Two cameras sit on the ends of one shaft that tilts them by ±90°. Their leads, 3 mm thick, must pass through it.

All positions count from the shaft's middle.
- Bearings 25 × 42 × 9, from 45 to 54 on both sides; the shaft slides into them. Seals for a 25 mm shaft, from 54.3 to 61.3.
- Worm wheel, bore 25, from 24 to 45 on the plus side, keyed 8 × 7. Encoder ring, bore 25, from 13 to 21.
- Camera hubs, bore 22, from 64 to 80, keyed 6 × 6. O-rings of 22 mm bore seal the shaft to the camera walls just beyond, up to 84.
- Leads arrive from the side, near -15, through a nylon bush, 11 mm outside and 9 mm inside, which is glued into the shaft.

Drive torque 5.5 N m; a person may push one camera with 200 N, 124 mm out. Rain reaches the ends. 80 a year.

Seals run on this shaft and its ends stand in the rain, so it is 303 stainless, which needs no coat on the seal tracks. It is turned from solid bar, as hollow bar is stocked only with bores of about 16 mm and up; the 12 mm bore is drilled from both ends, and carries the leads out to both cameras.

The middle is 24.99 mm, to slide into the bearings. From 64 outward it steps down to 22 mm. The step stops each hub, and bearings and seals pass the hub keyways without touching them. The step's chamfer starts at 24 mm, but a seal's lip needs a lead-in from about 22.5 mm, or it can be cut or folded as it goes on. A taper down to there would leave 0.25 mm of shoulder, less than the 0.3 mm chamfer in the hub's bore, and so nothing to stop the hub. The seals therefore go on over a mounting sleeve, smooth and greased, 22.1 mm inside and 24.9 mm outside. It stands against the step, passes the bearing too, and its closed nose tapers to 22 mm beyond the shaft's end. It is pulled off before key and hub go on, and one sleeve serves both ends of every shaft. The ends reach 85, through the O-rings.

Two circlip grooves locate the shaft between its bearings. One, ending at 24, holds the wheel against its bearing; the other lies at -45 against the far bearing.

A 200 N push gives 12 N m at the step, or 13 MPa in the 22 mm tube before its keyway. The keyway leaves 1.5 mm of wall, the thinnest spot.

The leads enter through an 11 mm cross hole at -15, clear of encoder and circlips. All three keyways and this hole face one way, so they are milled in one setting.

The model, in build123d:

```python
"""Tilt shaft."""

from functools import cache
from build123d import *

KEY_W, KEY_SHAFT, KEY_HUB = 6, 3.5, 2.8  # DIN 6885 key 6 x 6, for shafts over 17 to 22
LARGE_KEY = (8, 7, 4, 3.3)  # DIN 6885 key 8 x 7, for shafts over 22 to 30: width, height, depth in shaft and in hub
SNUG = 0.01
TURRET_W = 104
PLATE_SPIGOT = 7
PLATE_IN = TURRET_W / 2 - PLATE_SPIGOT
SHAFT_D, SHAFT_BORE, SHAFT_END, SHAFT_WIRE, WIRE_HOLE = 25, 12, 85, -15, 11  # DIN 625 bearing 6905
HUB_SEAT_D = 22
WHEEL_W = 10
WHEEL_HUB = 16
CAMERA_S = 92
CAMERA_OUT = 124
UP = (0, 0, 1)
RIGHT = (1, 0, 0)
BACK = (0, 1, 0)
FROM_TOP = (Align.CENTER, Align.CENTER, Align.MAX)
CUT = Mode.SUBTRACT


def spots(points, way):
    """A place at each point, with its z along the way."""
    return [Plane(p, z_dir=way).location for p in points]


def drill(points, way, d, depth):
    """Holes into the face that looks along the way."""
    with Locations(*spots(points, way)):
        Cylinder(d / 2, depth, align=FROM_TOP, mode=CUT)


def rounded(points):
    """A polygon; a third number is that corner's radius."""
    with BuildSketch() as shape:
        Polygon(*[p[:2] for p in points], align=None)
        for x, y, r in (p for p in points if len(p) > 2 and p[2]):
            fillet(shape.vertices().sort_by_distance((x, y, 0))[0], r)
    return shape.sketch


def chamfered(profile):
    """The corners of a turned profile (r, z); a third number is a chamfer."""
    corners = []
    for before, p, after in zip(profile[-1:] + profile[:-1], profile, profile[1:] + profile[:1]):
        ends = [Vector(p[:2]) + (Vector(q[:2]) - Vector(p[:2])).normalized() * p[2] for q in (before, after)] if len(p) > 2 else [Vector(p)]
        corners += [(e.X, e.Y) for e in ends]
    return corners


def turned(profile):
    revolve(Plane.XZ * rounded(chamfered(profile)), Axis.Z)


def key_size(d):
    """Width, height, depth in the shaft and depth in the hub of the DIN 6885 key for that shaft."""
    return (KEY_W, KEY_W, KEY_SHAFT, KEY_HUB) if d <= 22 else LARGE_KEY


def key_seat(d, middle, way=RIGHT):
    return Plane(Vector(way) * (d / 2 - key_size(d)[2]) + Vector(0, 0, middle), x_dir=UP, z_dir=way).location


def keyway(d, middle, length, way=RIGHT):
    """A closed keyway in a shaft along z."""
    wide, high, *_ = key_size(d)
    extrude(key_seat(d, middle, way) * slot(length, wide), high, mode=CUT)


def slot(length, width):
    with BuildSketch() as shape:
        SlotOverall(length, width)
    return shape.sketch


def groove(d, floor, z0, z1):
    """A circlip's groove in a profile that runs up along a shaft."""
    return [(d / 2, z0), (floor / 2, z0), (floor / 2, z1), (d / 2, z1)]


TILT_JOURNAL = SHAFT_D - SNUG
WHEEL_CLIP = WHEEL_HUB + WHEEL_W / 2  # the worm wheel's length, from its bearing to its circlip
WHEEL_KEY, HEAD_KEY_L, CAMERA_KEY_L = WHEEL_CLIP / 2, 18, 14
HUB_AT = CAMERA_OUT - CAMERA_S / 2
HUB_ENDS = (-14, 2)
SHAFT_KEYS, SHAFT_STEP = [(SHAFT_D, PLATE_IN - WHEEL_KEY, HEAD_KEY_L)] + [(HUB_SEAT_D, s * (HUB_AT - 6), CAMERA_KEY_L) for s in (1, -1)], HUB_AT + HUB_ENDS[0]
TILT_SHAFT = [(SHAFT_BORE / 2, -SHAFT_END, 0.5), (HUB_SEAT_D / 2, -SHAFT_END, 1), (HUB_SEAT_D / 2, -SHAFT_STEP), (TILT_JOURNAL / 2, -SHAFT_STEP, 0.5),
              *groove(TILT_JOURNAL, 23.9, -PLATE_IN, 1.3 - PLATE_IN), *groove(TILT_JOURNAL, 23.9, PLATE_IN - WHEEL_CLIP - 1.3, PLATE_IN - WHEEL_CLIP),
              (TILT_JOURNAL / 2, SHAFT_STEP, 0.5), (HUB_SEAT_D / 2, SHAFT_STEP), (HUB_SEAT_D / 2, SHAFT_END, 1), (SHAFT_BORE / 2, SHAFT_END, 0.5)]  # DIN 471 grooves; the seals pass each step on a mounting sleeve


@cache
def make_tilt_shaft():
    with BuildPart() as shaft:
        turned(TILT_SHAFT)
        for d, z, length in SHAFT_KEYS:
            keyway(d, z, length, BACK)
        drill([(0, TILT_JOURNAL / 2, SHAFT_WIRE)], BACK, WIRE_HOLE, TILT_JOURNAL / 2)  # the camera leads go in here
    return shaft.part


result = make_tilt_shaft()
```
